In this foot pump the air leaves through the piston and up a hollow rod. The piston therefore needs an outlet valve, and its ring must also serve as the inlet valve.

- Bore: 37.06 mm. Ring: an O-ring 32 x 3, which must seal on the downstroke, let air past on the upstroke and drag little.
- Rod: steel tube, 19.05 mm outside, with an M16 x 1 thread 11.5 mm deep behind a 16.2 mm seal mouth, which a chamfer opens to 16.9 mm at the rod's end; O-ring 13.5 x 1.5.
- Outlet valve: an 8 mm rubber ball that lifts 2 mm, a light spring, and a snap-in retainer 10 mm across with a 0.35 mm barb.
- 9 bar on the face: 970 N into the rod.
- At the top, the rear face strikes a rubber ring of 24 to 32 mm diameter.
- 100,000 a year.

I mould it in acetal, which slides well if it touches the bore, and turn the thread, the seal groove, the ring's sealing wall and the groove for the retainer's barb, whose square sides would not strip off a core. At 36.5 mm it clears the bore by 0.28 mm all round.

The ring groove is 5 mm wide for a 3 mm cord, so the ring can shift. Pressed into the bore, the ring is 31 mm inside, and the groove's root is 30 mm, so it is never squeezed between the two. Going down, it lies on the rear flange, which is whole, and seals. Going up, it moves to the front flange, where four notches let air pass under it.

The ball sits on a 90° cone over a 4 mm hole. Behind it, a 10 mm bore takes spring and retainer, with a groove for the barb.

A ring-shaped recess at the back keeps the walls even. Eight ribs cross it and, with the hub, carry the rod's end: 970 N over about 38 mm² is 25 MPa.

The model, in CadQuery:

```python
"""Piston."""

import cadquery as cq

DRAFT = 1
GLAND_W = 2.15
GLAND_H = 1.2
MOUTH = 0.2
LEAD = 0.7
INLETS = 4
PISTON_D, PISTON_L, PISTON_THREAD, PISTON_PLUG, RIBS, RIB_AT = 36.5, 11, 16, 10, 8, 10.5  # M16 x 1
RING_GROOVE = (3, 8)
RING_ROOT = 30
VALVE_D = 4
VALVE_BORE = 10
RETAINER_IN = 5
CATCH_AT, CATCH_W, CATCH_H = 2, 2, 0.35  # the groove that the retainer snaps into


def screw_end(d, shoulder, length, mouth=0):
    """Corners of an O-ring gland and a chamfered thread that rise from a shoulder."""
    root, end = (mouth or d + MOUTH) / 2 - GLAND_H, shoulder + length
    return [(root, shoulder), (root, shoulder + GLAND_W), (d / 2, shoulder + GLAND_W), (d / 2, end - LEAD), (d / 2 - LEAD, end)]


r, bore, (front, back), top = PISTON_D / 2, VALVE_BORE / 2, RING_GROOVE, PISTON_L + PISTON_PLUG

piston = (
    cq.Workplane("XZ")
    .polyline([(VALVE_D / 2, 0), (r, 0), (r, front), (RING_ROOT / 2, front), (RING_ROOT / 2, back), (r, back), (r, PISTON_L),
               (12.4, PISTON_L), (12.2, 3), (9.2, 3), (9, PISTON_L), *screw_end(PISTON_THREAD, PISTON_L, PISTON_PLUG),
               (bore, top), (bore, top - RETAINER_IN), (bore - 0.2, bore - 0.2), (VALVE_D / 2, VALVE_D / 2)])
    .close()
    .revolve(360, (0, 0, 0), (0, 1, 0))
)
piston = piston.faces("<Z").edges(cq.selectors.RadiusNthSelector(-1)).fillet(0.5)
# Both edges of the pocket's floor
piston = piston.edges(cq.selectors.BoxSelector((-13, -13, 2.9), (13, 13, 3.1), boundingbox=True)).fillet(0.6)

catch = cq.Workplane("XY", origin=(0, 0, top - CATCH_AT)).circle(bore + CATCH_H).extrude(-CATCH_W)
piston = piston.cut(catch)

ribs = (
    cq.Workplane("XY", origin=(0, 0, front))
    .polarArray(RIB_AT, 0, 360, RIBS)
    .rect(5, 2.2)
    .extrude(PISTON_L - front, taper=DRAFT)
)
piston = piston.union(ribs)

# Pressed, the ring seals on the bore and the whole rear flange; on the upstroke it lags, and air passes under it to these notches
notches = (
    cq.Workplane("XY")
    .polarArray(RING_ROOT / 2 - 0.3, 180 / INLETS, 360, INLETS)
    .box(5, 4, front, centered=(False, True, False))
)
piston = piston.cut(notches)

result = piston
```
